- Fixing point for a drone's lift-off canopy; 1,200 a year.
- Datum: x outward from the body's centreline, z up from the deck, in the lug's mid-plane.
- The canopy's ledge falls outward at 39°; its inside passes x 62.5, z 13.9. A sealing washer fills 0.9 mm beneath it.
- An M4 thumb screw stands square to the ledge at that point. Home, its tip is 9.6 mm below the ledge's inside. Loosened, it stays in the canopy with 4.5 mm of thread showing below the washer.
- The canopy lifts straight up, without catching.
- The deck has 3.4 mm holes at x 43.5 and 50, reached from below.
- Room: a gasket begins at x 67; the battery is 8 mm from the mid-plane.
- Hand tightening pulls with about 600 N. Rain reaches the screw's head only.

The difficulty is the screw's tip: it leans at 39° while the canopy rises vertically, so in a plain hole it would catch. I sink the thread to the floor of a slot 4.5 mm deep, the length of thread that still shows. The slot is 5 mm wide and runs uphill from the screw. Clearing its depth takes 5.8 mm of lift, during which the tip moves 3.6 mm along it.

The side view holds nearly all of the shape, so the lug is laser-cut from 8 mm plate. Slot and M4 thread are then cut with the piece tilted. The slot leaves 1.5 mm of wall each side and the plate stays 4 mm clear of the battery.

The screw enters the thread by 4.2 mm, of 5.5 mm cut. That is a short grip for 600 N and frequent use, hence 7075. Two M3 holes in the foot take the deck screws, and two keep the lug from turning.

The model, in CadQuery:

```python
"""Canopy lug. Here z is measured from the ground, so the deck, the brief's z = 0, lies at DECK_Z = 275.5."""

import math
import cadquery as cq

ARM_Z = 260
PITCH = {2.5: 0.45, 3: 0.5, 4: 0.7}
TAP_DEPTH = 7.5
TAP_RUN_OUT = 1.5
DRILL_POINT = 0.3  # height of a 118 degree point, in diameters
PLATE_T = 1.5
FRAME_GAP = 28
ROOF_Z = ARM_Z + FRAME_GAP / 2
DECK_Z = ROOF_Z + PLATE_T  # top of the upper plate
BODY_X = 72
SHELL_T = 1.5
GASKET_T = 3
GASKET_SQUEEZE = 1
RIM_Z = DECK_Z + GASKET_T - GASKET_SQUEEZE
SKIRT_Z, SKIRT_DRAFT = 284, 4
LEDGE_SLOPE = 39
LUG_T = 8
LUG_X0 = 40
LUG_X1 = 66.5
LUG_HEEL = 11
LUG_CREST = 57
LUG_SCREW_X = 62.5
LUG_FOOT_X, SEALING_T, SEALING_SQUEEZE = (43.5, 50), 1.2, 0.3
LUG_SLOT_W, LUG_SLOT_L, LUG_SLOT_DEPTH = 5, 14, 4.5  # the tip of a loosened thumb screw leaves along this slot as the canopy lifts
LUG_TAP_DEPTH, LUG_RUN_OUT = 5.5, 2.1
THUMB_THREAD = 4


def cos(angle):
    return math.cos(math.radians(angle))


def tan(angle):
    return math.tan(math.radians(angle))


SKIRT_IN = (SKIRT_Z - RIM_Z) * tan(SKIRT_DRAFT)


def ledge_z(x):
    """Height of the inside of the canopy's side ledge."""
    return SKIRT_Z + (BODY_X - SKIRT_IN - x) * tan(LEDGE_SLOPE) - SHELL_T / cos(LEDGE_SLOPE)


SEALING_GAP = SEALING_T - SEALING_SQUEEZE
CANOPY_SEAT = cq.Location((LUG_SCREW_X, 0, ledge_z(LUG_SCREW_X)), (0, LEDGE_SLOPE, 0))
LUG_SEAT = CANOPY_SEAT * cq.Location((0, 0, -SEALING_GAP))
LUG_FLOOR = LUG_SEAT * cq.Location((0, 0, -LUG_SLOT_DEPTH))


def tapped(size, depth=TAP_DEPTH, run_out=TAP_RUN_OUT):
    """A blind tapped hole down from z = 0, with its run-out and drill point."""
    core, floor = size - PITCH[size], -depth - run_out
    return (
        cq.Workplane("XZ")
        .polyline([
            (0, 0),
            (size / 2, 0),
            (size / 2, -depth),
            (core / 2, -depth),
            (core / 2, floor),
            (0, floor - DRILL_POINT * core),
        ])
        .close()
        .revolve(360, (0, 0, 0), (0, 1, 0))
        .val()
    )


face = [(x, ledge_z(x) - SEALING_GAP / cos(LEDGE_SLOPE)) for x in (LUG_X1, LUG_CREST)]
lug = (
    cq.Workplane("XZ")
    .polyline([(LUG_X0, DECK_Z), (LUG_X1, DECK_Z), *face, (LUG_X0, DECK_Z + LUG_HEEL)])
    .close()
    .extrude(LUG_T / 2, both=True)
    .edges("|Y")
    .filter(lambda e: e.Center().z > DECK_Z + 1)
    .fillet(1.5)
)

slot = (
    cq.Workplane(cq.Plane(LUG_FLOOR))
    .center(-LUG_SLOT_L / 2, 0)
    .slot2D(LUG_SLOT_L + LUG_SLOT_W, LUG_SLOT_W)
    .extrude(2 * LUG_SLOT_DEPTH)
)
lug = lug.cut(slot).cut(tapped(THUMB_THREAD, LUG_TAP_DEPTH, LUG_RUN_OUT).moved(LUG_FLOOR))

for x in LUG_FOOT_X:
    lug = lug.cut(tapped(3).moved(cq.Location((x, 0, DECK_Z), (180, 0, 0))))

result = lug
```
